Two posts on a turntable hold a robot's head by its tilt axis. I would like one part that serves on both sides, two a year.

Origin: the foot, at the post's inner face; x outward, y across, z up. The turntable is 116 mm across, its centre 36 mm inboard. It gives M4 screws from below at x = 6, y = ±12, and for 3 mm dowels a hole at x = 6, y = 18 and a slot along y at x = 6, y = -18.

The tilt axis is at z = 62. On one side a 6 mm pivot turns there in a flanged bronze bush, 8 mm outside, its flange inward. On the other side a servo's back lies against the inner face, with M2.5 threads at y = ±12, z = 19 and 30. It must be able to line up with the pivot before it is tightened.

A stop post is bolted to the bush side with M6 at z = 35. The head can hit it with 222 N along y, 25 mm inboard of the inner face.

If both posts carry all the holes, one program and one spare serve either side. The foot and the bush seat decide whether the head turns freely, so I mill both in one set-up, from 6061.

The post is 12 mm thick, enough for M4 threads and dowels in its underside. It is 44 mm wide at the foot, to hold the dowels, and narrows to a 15 mm radius round the tilt axis. Its outer corners stay within the turntable.

The bush bore is 8 mm right through, so the pivot can be put in from outside. The servo's holes are 3.4 mm for M2.5 screws: the servo finds its place behind the pivot, then is tightened.

A hit on the stop twists the foot about its dowels with 222 × 0.031 = 6.9 N m. They are 36 mm apart and take 191 N each, one of them 293 N with the hit itself.

The model, in FreeCAD:

```python
"""Neck upright."""

import math
import FreeCAD as App
import Part
from FreeCAD import Vector

PITCH = {2.5: 0.45, 3: 0.5, 4: 0.7, 5: 0.8, 6: 1.0}
CLEAR = {2.5: 2.9, 3: 3.4, 4: 4.5, 5: 5.5, 6: 6.6}
LEAD_IN = 0.4
PRESS = 0.02
UP = Vector(0, 0, 1)
PLUS_X = Vector(1, 0, 0)
SIDES = (1, -1)

SERVO = (40, 13, 48, 41)
FLOAT_HOLE = CLEAR[3]  # lets a servo's case find its place behind a shaft that has bearings of its own


def servo_face_holes(size):
    return [(s * (size[0] / 2 - 8), size[2] - y) for s in SIDES for y in (16, 5)]


TABLE_TOP = 38
TILT_Z, NECK_T, NECK_W = 100, 12, 44
BUSH_D = 8
STOP_DROP = 27
neck_screws = [Vector(NECK_T / 2, s * 12, 0) for s in SIDES]
neck_dowels = [Vector(NECK_T / 2, s * 18, 0) for s in SIDES]


def drill(shape, points, way, d, depth, start=0):
    """A round hole along each shank of a pattern."""
    return shape.cut([Part.makeCylinder(d / 2, depth, p + way * start, way) for p in points])


def tap(shape, points, way, d, depth):
    """A blind tapped hole; its core hole runs on for three pitches."""
    shape = drill(shape, points, way, d, depth)
    return drill(shape, points, way, round(d - PITCH[d], 2), 3 * PITCH[d], depth)


def pilot_seat(shape, point, way, d, depth):
    """A bored seat for a spigot, with its lead-in."""
    shape = drill(shape, [point], way, d, depth)
    return shape.cut(Part.makeCone(d / 2 + LEAD_IN, d / 2 - LEAD_IN, 2 * LEAD_IN, point, way))


def upright_profile(axis, top_r, shoulder_z):
    """A square foot with round shoulders, drawn in tight to the round head."""
    r = NECK_W / 2
    lean = math.asin((r - top_r) / (axis - shoulder_z))

    def on_circle(z, radius, angle):
        return Vector(0, radius * math.cos(angle), z + radius * math.sin(angle))

    foot_right, foot_left = Vector(0, r, 0), Vector(0, -r, 0)
    side_right, side_left = Vector(0, r, shoulder_z), Vector(0, -r, shoulder_z)
    shoulder_right = on_circle(shoulder_z, r, lean)
    shoulder_left = on_circle(shoulder_z, r, math.pi - lean)
    head_right = on_circle(axis, top_r, lean)
    head_left = on_circle(axis, top_r, math.pi - lean)
    edges = [
        Part.LineSegment(foot_left, foot_right).toShape(),
        Part.LineSegment(foot_right, side_right).toShape(),
        Part.Arc(side_right, on_circle(shoulder_z, r, lean / 2), shoulder_right).toShape(),
        Part.LineSegment(shoulder_right, head_right).toShape(),
        Part.Arc(head_right, Vector(0, 0, axis + top_r), head_left).toShape(),
        Part.LineSegment(head_left, shoulder_left).toShape(),
        Part.Arc(shoulder_left, on_circle(shoulder_z, r, math.pi - lean / 2), side_left).toShape(),
        Part.LineSegment(side_left, foot_left).toShape(),
    ]
    return Part.Face(Part.Wire(edges))


def make_neck_upright():
    """Stands on a milled foot with two dowels. One takes the bush; on the other the tilt servo finds its place behind the pivot."""
    axis = TILT_Z - TABLE_TOP
    p = upright_profile(axis, 15, 22).extrude(Vector(NECK_T, 0, 0))
    p = pilot_seat(p, Vector(0, 0, axis), PLUS_X, BUSH_D, NECK_T)
    tilt_servo_screws = [Vector(0, u, axis - v) for u, v in servo_face_holes(SERVO)]
    p = drill(p, tilt_servo_screws, PLUS_X, FLOAT_HOLE, NECK_T)
    p = drill(p, [Vector(0, 0, axis - STOP_DROP)], PLUS_X, CLEAR[6], NECK_T)
    p = tap(p, neck_screws, UP, 4, 10)
    p = drill(p, neck_dowels, UP, 3 - PRESS, 6)
    return p


result = make_neck_upright()
Part.show(result)
```
